- Closes the front of a small stepper motor, centres its stator on the rotor's bearing, and gives the face that bolts to a gripper body.
- Datum: centre of that mounting face, z toward the stator.
- Body: 46 x 43, with four M3 screws on a 31 mm square that reach z 3.3. Stay within its outline.
- Bearing 608: 22 x 7, must stand out 2 from the face to pilot the motor in the body, whose recess is 1.97 deep so that the screws clamp the outer ring. Only its outer ring, 17.4 inside, may be touched.
- Stator: 42 square, face at z 8.5, bore 25.2 round a 25 mm rotor that starts at z 10.25. Its coil formers stand out 4.2, between a 27.8 circle and an octagon 36.4 across flats.
- From the far side, four M3 screws on the same square reach back to z 4.5.
- Thrust of 205 N goes into the body; this part only locates and clamps.
- 2,000 a year; build cost matters.

Most of this shape is a shallow pan with room for coils, and only the fits need accuracy. At 2,000 a year that favours a die casting in A380, with 0.4 mm left on the faces and bores that are then machined.

The outside is 42.3 square with 1.5° draft. An octagonal well, 37.7 across flats at its mouth and 5 deep, clears the formers. Its floor keeps 3.5 mm.

The bearing enters from the mounting face into a 22 mm bore as deep as the bearing is wide, less 2.00, so 2 mm of it stands out. That is 0.03 more than the depth of the body's recess, and this nip clamps the ring. A bore fixed at 5 deep wouldn't surely do so: a standard 608 may be up to 0.12 narrower than 7, which would leave the ring up to 0.09 loose. Before the bore is cut, measure each batch of bearings, enter the width of the narrowest as NARROWEST_W in the program, and hold the depth that it gives within 0.02. Keep back any bearing more than 0.03 wider than that for another setting, as it would hold the cap off the body. With the nominal 7 entered, as below, the bore is 5 deep; with 6.88 it is 4.88. The shoulder behind it has a 19.4 hole and so touches only the outer ring. On the other side a 25.16 spigot, 1 high, centres the stator's bore. The air gap is only 0.1 mm, so bore and spigot must be held coaxial although they are cut from opposite sides.

The four M3 threads run right through. Screws from both sides share them, with 1.2 mm between their tips.

The part in build123d (millimetres):

```python
"""Front cap. The fixed bearing goes in from the mounting face, up to a shoulder."""

from math import radians, tan
from build123d import *

LEAD_IN = 0.3
FINGER_L = 20.5
RAIL_H = 9
BODY_H = 28
FRONT_H = 8.5
Z_RAIL = FINGER_L
Z_BODY = Z_RAIL + RAIL_H
Z_MOTOR = Z_BODY + BODY_H
Z_STACK = Z_MOTOR + FRONT_H
FRAME, FRAME_CORNER, FRAME_BLEND, BOLT = 42.3, 3.5, 1.5, 31 / 2
PILOT_H, FIT = 2, 0.04
BOLTS = [(sx * BOLT, sy * BOLT) for sx in (1, -1) for sy in (1, -1)]
DRAFT, CORE_DRAFT, STOCK, CAST_R = 1.5, 4, 0.4, 0.8
CAP_EDGE = 0.6
WELL_APOTHEM = 18.9
WELL_R = 2
FRONT_WELL = 5
BOSS_D = 26.4
SPIGOT_H = 1
FIXED_D = 22
FIXED_W = 7
NARROWEST_W = 7  # the narrowest bearing of the batch: enter its measured width before the bore is cut. The casting keeps to FIXED_W
SHOULDER_D = 19.4
STATOR_BORE = 25.2
POLES = 8
Z_FRONT_BEARING = Z_MOTOR - PILOT_H


def slope(height, angle):
    return height * tan(radians(angle))


def cut_square(width, corner, depth=None, blend=0):
    """A square or rectangle with its corners cut at 45 degrees."""
    with BuildSketch(mode=Mode.PRIVATE) as outline:
        Rectangle(width, depth or width)
        chamfer(outline.vertices(), corner)
        if blend:
            fillet(outline.vertices(), blend)
    return outline.sketch


def octagon(apothem, radius=0):
    with BuildSketch(mode=Mode.PRIVATE) as outline:
        RegularPolygon(apothem, POLES, major_radius=False, rotation=180 / POLES)
        if radius:
            fillet(outline.vertices(), radius)
    return outline.sketch


def turned(*points):
    """The solid of a half section (radius, z) about z."""
    with BuildPart(mode=Mode.PRIVATE) as solid:
        with BuildSketch(Plane.XZ):
            Polygon(*points, align=None)
        revolve(axis=Axis.Z)
    return solid.part


def through(d, depth, mouth=LEAD_IN, far_mouth=0):
    """A through hole from z = 0 down, with a lead-in at one end or at both."""
    far = [(d / 2, far_mouth - depth)] if far_mouth else []
    return turned((0, 0), (d / 2 + mouth, 0), (d / 2, -mouth), *far, (d / 2 + far_mouth, -depth), (0, -depth))


def cap_casting(height, well):
    """The outside, the well and the boss as cast. The face toward the stator is z = 0, and the mounting face lies above it."""
    boss = BOSS_D / 2
    with BuildPart(mode=Mode.PRIVATE) as cap:
        with BuildSketch(Plane.XY.offset(-STOCK)):
            add(cut_square(FRAME, FRAME_CORNER, blend=FRAME_BLEND))
        extrude(amount=height + STOCK, taper=DRAFT)
        with BuildSketch(Plane.XY.offset(-STOCK)):
            add(octagon(WELL_APOTHEM, WELL_R))
        extrude(amount=well + STOCK, taper=CORE_DRAFT, mode=Mode.SUBTRACT)
        add(turned((0, -SPIGOT_H), (boss - slope(well + SPIGOT_H, DRAFT * 2), -SPIGOT_H), (boss, well), (0, well)))
        fillet(cap.edges().filter_by_position(Axis.Z, well, well), CAST_R)
    return cap.part


def stator_seat():
    """What is cut from a cap's inner side: the face for the stator, and the spigot for its bore."""
    spigot = (STATOR_BORE - FIT) / 2
    return turned((spigot - LEAD_IN, -SPIGOT_H), (FRAME, -SPIGOT_H), (FRAME, 0), (spigot, 0), (spigot, LEAD_IN - SPIGOT_H))


def outer_rim(cap, z):
    return cap.edges().filter_by(GeomType.CIRCLE).filter_by_position(Axis.Z, z, z).sort_by(SortBy.RADIUS)[-1]


FIXED_SHOULDER = Z_STACK - Z_FRONT_BEARING - FIXED_W


def front_cap_casting():
    face, floor = FRONT_H + STOCK, FIXED_SHOULDER + STOCK
    hole, seat = SHOULDER_D / 2 - STOCK, FIXED_D / 2 - STOCK
    with BuildPart(mode=Mode.PRIVATE) as cap:
        add(cap_casting(face, FRONT_WELL))
        chamfer(cap.faces().sort_by(Axis.Z)[-1].outer_wire().edges(), CAP_EDGE + STOCK)
        add(turned((0, -SPIGOT_H), (hole, -SPIGOT_H), (hole - slope(floor + SPIGOT_H, CORE_DRAFT), floor), (seat - slope(face - floor, CORE_DRAFT), floor), (seat, face), (0, face)), mode=Mode.SUBTRACT)
        fillet(outer_rim(cap, floor), CAST_R * 0.75)
    return cap.part


with BuildPart() as cap:
    add(front_cap_casting())
    add(stator_seat(), mode=Mode.SUBTRACT)
    split(bisect_by=Plane.XY.offset(FRONT_H), keep=Keep.BOTTOM)
    Hole(SHOULDER_D / 2)
    with Locations((0, 0, FRONT_H)):
        add(through(FIXED_D, NARROWEST_W - PILOT_H), mode=Mode.SUBTRACT)
    with Locations(*[(x, y, FRONT_H) for x, y in BOLTS]):
        add(through(3, FRONT_H, 0.15, 0.15), mode=Mode.SUBTRACT)

result = cap.part
```
